- Keeps a plastic end cap in an aluminium tube. One pin goes in from each of the tube's two flats. Datum: the flat's surface, measured inwards.
- Tube wall: 0.9 mm thick, with a 2.8 mm hole and a 3.3 mm seat, 0.25 mm deep.
- Cap: its tongue lies from 0.9 to 1.45 mm deep, with a 3.1 mm hole.
- A rod slides past at 1.5 mm and must never be touched.
- Load: only the rod's friction on the cap, and handling. It must not work loose.
- Nothing may stand more than 0.2 mm out of the flat.
- Indoor air with some spray, -10 to 50 °C.
- 100,000 a year, two per product.

There is 1.5 mm between the flat and the moving rod, too little for a screw with any useful thread. A pressed pin does the job.

The shank is 2.9 mm over its knurl, 0.1 mm more than the tube's hole, so it bites into the 0.65 mm of wall left under the seat. The cap's larger hole stays free, and the plastic is not wedged.

The head sets the depth. It is 3.2 mm across and 0.3 mm high, rests in the seat and stands 0.05 mm proud. With 1.0 mm under the head, the tip ends 1.25 mm deep. That is 0.35 mm into the cap's tongue and 0.25 mm off the rod. The last 0.1 mm of the tip is chamfer, so at most 0.25 mm of full shank holds the cap. The hold is shallow, but the load is small.

At 100,000 a year the pin is cold headed from soft C10C wire in one blow, knurled between flat dies, zinc-plated and black-passivated; plain blackening would rust in the spray. Chamfers of 0.1 mm lead it in.

CAD program (build123d, mm):

```python
"""Cap pin. The head bears on z = 0, the seat's floor, 0.25 below the tube's flat; +z points out of the tube.

The knurl bites in the tube's wall, and the tip stands in the cap's tongue.
"""

from build123d import *

CAP_PIN_HEAD, CAP_PIN_HEAD_H, CAP_PIN_EDGE = 3.2, 0.3, 0.1
CAP_PIN_HOLE = 2.8
CAP_PIN_L = 1
CAP_PIN_D = CAP_PIN_HOLE + 0.1  # knurled
UP = (Align.CENTER, Align.CENTER, Align.MIN)
DOWN = (Align.CENTER, Align.CENTER, Align.MAX)

with BuildPart() as pin:
    Cylinder(CAP_PIN_HEAD / 2, CAP_PIN_HEAD_H, align=UP)
    chamfer(pin.edges().group_by(Axis.Z)[-1], CAP_PIN_EDGE)
    Cylinder(CAP_PIN_D / 2, CAP_PIN_L, align=DOWN)
    chamfer(pin.edges().group_by(Axis.Z)[0], CAP_PIN_EDGE)

result = pin.part
```
